This is the moving middle of a finger hinge in a hand that people pose and leave. It turns in a fork whose slot is 4.7 mm wide and whose floor lies 7.2 mm from the hinge's axis; the fork's cheeks are the outer slices of a 14 mm ball. A pin of 4.09 mm runs through both. The tongue has to grip that pin hard enough to hold 0.09 N m, with no adjustment.

On the other side it sits in a finger segment or the thumb's base, in a socket 4.6 mm wide along the pin and 7.6 mm high, whose floor is 11.2 mm from the axis. The floor has a dimple 3 mm across and 0.4 mm deep. Three go into each hand, so 15,000 are needed a year.

The joint's friction is made here, in a 4 mm eye that is 0.09 mm smaller than its pin. The tongue is moulded in ABS, with the eye held to ±0.036 mm. It is 4.5 mm thick, which leaves 0.1 mm to each cheek. Less two lead-ins of 0.5 mm, the eye grips over 3.5 mm. At an assumed 10 MPa and a friction of 0.2 it holds 0.2 × 10 × π × 4²/2 × 3.5 = 176 N mm, about twice the load. The pin has the same band as the eye, so the loosest unsorted pair is only 0.09 - 2 × 0.036 = 0.018 mm tight. The pressure falls in step, and that pair holds 176 × 0.018/0.09 = 35 N mm, which misses the 90 needed. The fork's holes have this band too and grip the pin over 2 × 2.15 = 4.3 mm, so in the loosest unsorted fork it turns at 35 × 4.3/3.5 = 43 N mm, however tight the eye. So the eyes are gauged before assembly and sorted into the upper and lower halves of their band, which part at 4.00 mm. The designers of the pin and the fork are asked to have theirs sorted too, at 4.09 and 4.00 mm, a fork by its larger hole. Large goes together with large and small with small: each fit is then at least 0.09 - 0.036 = 0.054 mm tight, and the eye holds 176 × 0.054/0.09 = 106 N mm and the fork 106 × 4.3/3.5 = 130, both over the 90 needed. The model keeps its single 4 mm eye, the middle of the band. The pressure and the friction are assumed, so this still needs a test.

The rim is part of a 14 mm sphere and carries on the cheeks' shape. A tenon 7.5 mm high is cemented into the socket and stops on its floor; its flats fix the hinge's direction. It sees 90 / (4.5 × 7.5²/6) = 2.1 MPa. The gate's stub can stand in the dimple.

The part in CadQuery (millimetres):

```python
"""Large tongue."""

import cadquery as cq

LEAD_IN = 0.5
FAR = 60  # reach of a cut that goes right through
HINGE_PIN_D = 4  # d: of its holes
BALL = 14
SLICE = 4.5
TENON_HIGH, TENON_END = 7.5, 11.2
TENON_CORNER = 1

tenon = (
    cq.Workplane("YZ")
    .rect(SLICE, TENON_HIGH)
    .extrude(TENON_END)
    .edges("|X")
    .fillet(TENON_CORNER)
    .faces(">X")
    .edges()
    .chamfer(LEAD_IN)
)

ball_slice = (
    cq.Workplane("XZ")
    .sphere(BALL / 2)
    .intersect(cq.Workplane("XY").box(FAR, SLICE, FAR))
)

# gauged, and sorted at 4.00 mm to match its pin and fork
eye = cq.Workplane("XZ").circle(HINGE_PIN_D / 2).extrude(SLICE, both=True)

result = (
    tenon.union(ball_slice)
    .cut(eye)
    .edges("%CIRCLE")
    .filter(lambda e: abs(e.radius() - HINGE_PIN_D / 2) < 1e-3)
    .chamfer(LEAD_IN)
)
```
